- Closes a wide-mouthed bottle and carries three connections, which must not turn while the screw ring above is tightened.
- Bottle: rim 80 mm outside, 73 mm inside.
- Between rim and insert: a foam ring, 79.5 mm outside, 69 mm bore, 3 mm thick, squeezed to 2 mm. It should stay on the insert when the bottle is open.
- Screw ring: presses down with a ledge 3 mm thick that has a 70 mm opening.
- Connections: three M8 shanks with 8 mm nuts, 13 mm across flats; the shortest shank is 11 mm. One carries a filter 24 mm across above, another a float 24 mm across below, which must pass the mouth.
- Vacuum to 0.35 bar below air on waste bottles.
- Buffer, 70% ethanol, autoclave. 4,000 a year.

With an 8 mm nut on an 11 mm shank, the wall may be 3 mm at most. I mould the insert in polypropylene, 2.5 mm thick throughout.

A flange 79.5 mm across covers the foam and lies under the ring's ledge. Below it a lip 70.5 mm across stretches the foam's 69 mm bore, so the seal stays on; at 4.5 mm it is longer than the foam is thick.

The middle rises through the ring's opening with 0.3 mm of play all round. Its top stands 2.5 mm above the ledge, where a spanner reaches the connections.

Three 8.2 mm holes sit on a 17 mm radius, 29.4 mm apart. The float then reaches 29 mm from the centre and passes the mouth, whose radius is 36.5 mm.

Under vacuum the top, as a disc of 32 mm radius, sees 1.28 x 0.035 x 32² / 2.5² = 7 MPa. Even doubled at the holes, that is half of what polypropylene bears.

The part in FreeCAD (millimetres):

```python
"""Cap insert."""

import math

import FreeCAD as App
import Part
from FreeCAD import Vector

PORT_HOLE = 8.2
CAP_EYE = 70
SEAL_D = 79.5
LIP_D = 70.5
LIP_H = 4.5
INSERT_T, INSERT_H, PORT_CIRCLE = 2.5, 8, 17


def outline(points):
    """A face in the XZ plane through (u, v) or (u, v, corner radius)."""
    vectors = [Vector(p[0], 0, p[1]) for p in points]
    corners = []
    for i, p in enumerate(points):
        corner = vectors[i]
        if len(p) == 2:
            corners.append([corner])
            continue
        radius = p[2]
        back = (vectors[i - 1] - corner).normalize()
        ahead = (vectors[(i + 1) % len(points)] - corner).normalize()
        half = back.getAngle(ahead) / 2
        setback = radius / math.tan(half)
        middle = (back + ahead).normalize() * (radius / math.sin(half) - radius)
        corners.append([corner + back * setback, corner + middle, corner + ahead * setback])

    edges = []
    for i, corner in enumerate(corners):
        if len(corner) == 3:
            edges.append(Part.Arc(*corner).toShape())
        following = corners[(i + 1) % len(corners)]
        edges.append(Part.LineSegment(corner[-1], following[0]).toShape())
    return Part.Face(Part.Wire(edges))


def turned(points):
    return outline(points).revolve(Vector(0, 0, 0), Vector(0, 0, 1), 360)


r, t = CAP_EYE / 2 - 0.3, INSERT_T
cap = turned([(r - t + 0.4, -LIP_H), (LIP_D / 2 - 0.1, -LIP_H, 1), (LIP_D / 2, 0), (SEAL_D / 2, 0), (SEAL_D / 2, t), (r, t), (r - 0.2, INSERT_H, 2),
              (0, INSERT_H), (0, INSERT_H - t), (r - t - 0.2, INSERT_H - t, 0.5)])
for i in range(3):
    angle = math.radians(120 * i)
    position = Vector(PORT_CIRCLE * math.cos(angle), PORT_CIRCLE * math.sin(angle), 0)
    cap = cap.cut(Part.makeCylinder(PORT_HOLE / 2, INSERT_H + 1, position))

result = cap
Part.show(result)
```
